Three swinging arms carry our robot's chassis on its wheels, and each needs a pin to swing on. We build 300 robots a year, so 900 pins.

Measured from the pin's middle, two fixed seats 16 mm thick are centred at 30 mm to either side, with 25 mm bores. An M6 set screw comes down radially through the middle of each. Between the seats the arm turns on two composite bushes of 25 mm bore, which cover 5.3 to 21.8 mm on either side. The arm swings 3 degrees each way, all day, on dusty warehouse floors.

Load is 4 kN laden; allow 8 kN for knocks. On two of the three pins it acts 30 mm to one side of the middle. The pin may stand out up to 5 mm beyond each seat. It must draw out after years of service.

Wear rules here, not strength. At 8 kN, 30 mm off the middle, one seat takes all the load, 16.4 mm from the nearer bush, so the pin sees 131 N m and 86 MPa. That bush takes 8 x 43.6/27.1 = 12.9 kN, or 31 MPa.

A small, endless swing in dust wants a hard, smooth surface. I turn the pin from C45, harden it by induction and grind it to 24.96 mm, so it slides into the 25 mm bores.

It is 80 mm long and stands 2 mm out of each seat. A groove 7 mm wide and 1 mm deep lies under each set screw. The screw's point raises a burr, and in the groove that burr stays below the running diameter, so the pin still draws out. The screws also locate it lengthwise. Both ends have 1 mm chamfers to enter the bushes without cutting them.

The part in build123d (millimetres):

```python
"""Pivot pin."""

import math
from build123d import *

PIN_D = 25
PIN_L = 80
SEAT_OFF = 30
SIDES = (-1, 1)


def broken(corners):
    """A profile whose corners (radius, z, chamfer) are chamfered."""
    out = []
    for k, (r, z, *size) in enumerate(corners):
        near = [corners[k - 1][:2], corners[(k + 1) % len(corners)][:2]] if size else []
        out += [(r + (a - r) * size[0] / math.dist((a, b), (r, z)), z + (b - z) * size[0] / math.dist((a, b), (r, z))) for a, b in near] or [(r, z)]
    return out


PIN_RUN, PIN_GROOVE = PIN_D - 0.04, (23, 7)
PIN_PROFILE = broken([(0, -PIN_L / 2), (PIN_RUN / 2, -PIN_L / 2, 1),
                      *[(r / 2, way * SEAT_OFF + dz * PIN_GROOVE[1] / 2) for way in SIDES for r, dz in ((PIN_RUN, -1), (PIN_GROOVE[0], -1), (PIN_GROOVE[0], 1), (PIN_RUN, 1))],
                      (PIN_RUN / 2, PIN_L / 2, 1), (0, PIN_L / 2)])
profile = PIN_PROFILE

with BuildPart() as solid:
    with BuildSketch(Plane.XZ):
        Polygon(*profile, align=None)
    revolve(axis=Axis.Z)

result = solid.part
```
